One part closes the drive end of a brush head and holds the motor, the brush's bearing and the belt cover. Yearly need: 600, two per robot.

Datum: the motor's axis, u toward the brush, v square to it.
- Brush bearing behind, at u 165: M6 at ±26.5 along u, screwed in from behind, shaft 15 mm.
- Motor behind: boss 26 mm, four M5 on a 48 mm circle, the first on u. It must shift 2 mm each way along u to tighten the belt, pushed by a cam on an M5 screw at (39.9, -3).
- Beam behind: M8 at (44.7, 25.6) and (49.3, -18.2).
- Belt cover in front: M4 at (10, ±31.5) and (145, ±26.5). Its edge is 39 mm either side at u -36, 44 at u 58, and rounds the brush axis at 35.

At peak the belt pulls with 340 N, 22 mm in front of this part's middle. Spray and grit.

Everything here bolts to a flat face, so a laser-cut plate is enough. I choose 6 mm 6061-T6: it gives the M6 bearing screws a thread as deep as they are thick, and needs no nuts in front, under the belt cover.

The outline is the cover's own, so the cover's edge lands on metal all round. The motor's boss sits in a slot 26.3 mm wide, and its four screws in slots of 5.5, all 4 mm longer than wide. That gives the 2 mm of travel each way and keeps the motor in line as it moves. The shaft passes through a 17 mm hole.

The belt's offset bends the plate with 340 x 22 = 7.5 N m. Across the motor's boss and screw slots about 44 mm of width is left, which gives 28 MPa.

The laser cuts the slots and clear holes. Threads are drilled and tapped in a jig.

The part in build123d (millimetres):

```python
"""Drive plate. The motor slides in its slots, pushed by the cam, to tighten the belt."""

import math
from build123d import *

BEND_R = 3
PROFILE_Z = 78
PORT_PITCH = 44
PORT_Z = (PROFILE_Z + PORT_PITCH / 2, PROFILE_Z - PORT_PITCH / 2)
B6002 = (15, 32, 9, 20.4)
UNIT_BOLTS = 53
HEAD_X, BEAM_L, BEAM_Y = 12, 1144, 370  # the head stands 12 toward its drive end
DRIVE_END = HEAD_X + BEAM_L / 2
BRUSH_Y = 487
BRUSH_Z = 62
PLATE_T = 6
BELT_CENTRES = 165
BELT_TILT = 6
BELT_TAKE_UP = 2
MOTOR_SLOT = 5.5
MOTOR_Y = BRUSH_Y - BELT_CENTRES * math.cos(math.radians(BELT_TILT))
MOTOR_Z = BRUSH_Z + BELT_CENTRES * math.sin(math.radians(BELT_TILT))
BRUSH_MOTOR = dict(d=56, gear=48, length=138, boss=(26, 4), circle=48, first=0, shaft=(12, 32), key=(4, 20, 1.5))
CAM_D = 20
CAM_THROW = 3
SCREW_FLANGE = (11.8, 1)
CASE_X = DRIVE_END + PLATE_T
CASE_BACK, CASE_WIDEST, CASE_NOSE = (-36, 39), (58, 44), 35  # along the belt from the motor, and half heights
CASE_T = 2
POST_AT = ((10, 31.5), (145, 26.5))
X, Y, Z = Vector(1, 0, 0), Vector(0, 1, 0), Vector(0, 0, 1)
DOWN = (Align.CENTER, Align.CENTER, Align.MAX)


def on(x, y, z, up=Z, across=None):
    """A place whose z axis points along up."""
    return Location(Plane((x, y, z), x_dir=across or (Y if abs(Vector(up).X) > 0.9 else X), z_dir=up))


def polar(radius, degrees):
    return radius * math.cos(math.radians(degrees)), radius * math.sin(math.radians(degrees))


def bolt_circle(diameter, first=45, count=4):
    return [polar(diameter / 2, first + k * 360 / count) for k in range(count)]


def rounded(corners, radii):
    """Start, middle and end of the arc at each inner corner of a line."""
    arcs = []
    for a, p, b, radius in zip(corners, corners[1:], corners[2:], radii):
        u, v = (a - p).normalized(), (b - p).normalized()
        half = math.radians(u.get_angle(v)) / 2
        arcs.append((p + u * (radius / math.tan(half)), p + (u + v).normalized() * (radius / math.sin(half) - radius), p + v * (radius / math.tan(half))))
    return arcs


def holes(places, d, depth, point=False):
    """Holes that go in along -z of each place; a blind one ends in the drill's point."""
    with Locations(*places):
        Cylinder(d / 2, depth, align=DOWN, mode=Mode.SUBTRACT)
        if point:
            with Locations((0, 0, -depth)):
                Cone(0, d / 2, 0.3 * d, align=DOWN, mode=Mode.SUBTRACT)


SHAFT_D = B6002[0]
CASE = on(DRIVE_END, MOTOR_Y, MOTOR_Z, X, (0, *polar(1, -BELT_TILT)))  # origin on the motor's axis, x toward the brush
POSTS = [(u, side * v) for u, v in POST_AT for side in (-1, 1)]
MOTOR_BOLTS = bolt_circle(BRUSH_MOTOR["circle"], BRUSH_MOTOR["first"])  # outside the pulley's flange, and clear of the belt's runs
CAM_AT = (MOTOR_BOLTS[0][0] + (SCREW_FLANGE[0] + CAM_D) / 2, -CAM_THROW)


def case_line():
    """The upper half of the drive case's outline: middle of the back, back corner, widest point, corner round the nose, tip."""
    dx, dy = BELT_CENTRES - CASE_WIDEST[0], CASE_WIDEST[1]
    slope = math.atan2(dy, dx) - math.asin(CASE_NOSE / math.hypot(dx, dy))
    tip = BELT_CENTRES + CASE_NOSE
    return [(CASE_BACK[0], 0), CASE_BACK, CASE_WIDEST, (tip, dy - (tip - CASE_WIDEST[0]) * math.tan(slope)), (tip, 0)]


CASE_RADII = (BEND_R + CASE_T, 60, CASE_NOSE)


def case_outline():
    line = [Vector(*p) for p in case_line()]
    with BuildSketch() as outline:
        with BuildLine():
            last = line[0]
            for start, middle, end in rounded(line, CASE_RADII):
                Line(last, start)
                ThreePointArc(start, middle, end)
                last = end
            mirror(about=Plane.XZ)
        make_face()
    return outline.sketch


ports = [(CASE.inverse() * Pos(CASE_X, BEAM_Y, z)).position for z in PORT_Z]
with BuildPart() as plate:
    with BuildSketch():
        add(case_outline())
        SlotCenterToCenter(2 * BELT_TAKE_UP, BRUSH_MOTOR["boss"][0] + 0.3, mode=Mode.SUBTRACT)
        with Locations((BELT_CENTRES, 0)):
            Circle(SHAFT_D / 2 + 1, mode=Mode.SUBTRACT)
        with Locations(*MOTOR_BOLTS):
            SlotCenterToCenter(2 * BELT_TAKE_UP, MOTOR_SLOT, mode=Mode.SUBTRACT)
    extrude(amount=PLATE_T)
    holes([on(*p) for p in ports], 8.5, PLATE_T)
    holes([on(BELT_CENTRES + side * UNIT_BOLTS / 2, 0, PLATE_T) for side in (-1, 1)], 6, PLATE_T)
    holes([on(u, v, PLATE_T) for u, v in POSTS], 4, PLATE_T)
    holes([on(*CAM_AT, PLATE_T)], 5, PLATE_T)

result = plate.part
```
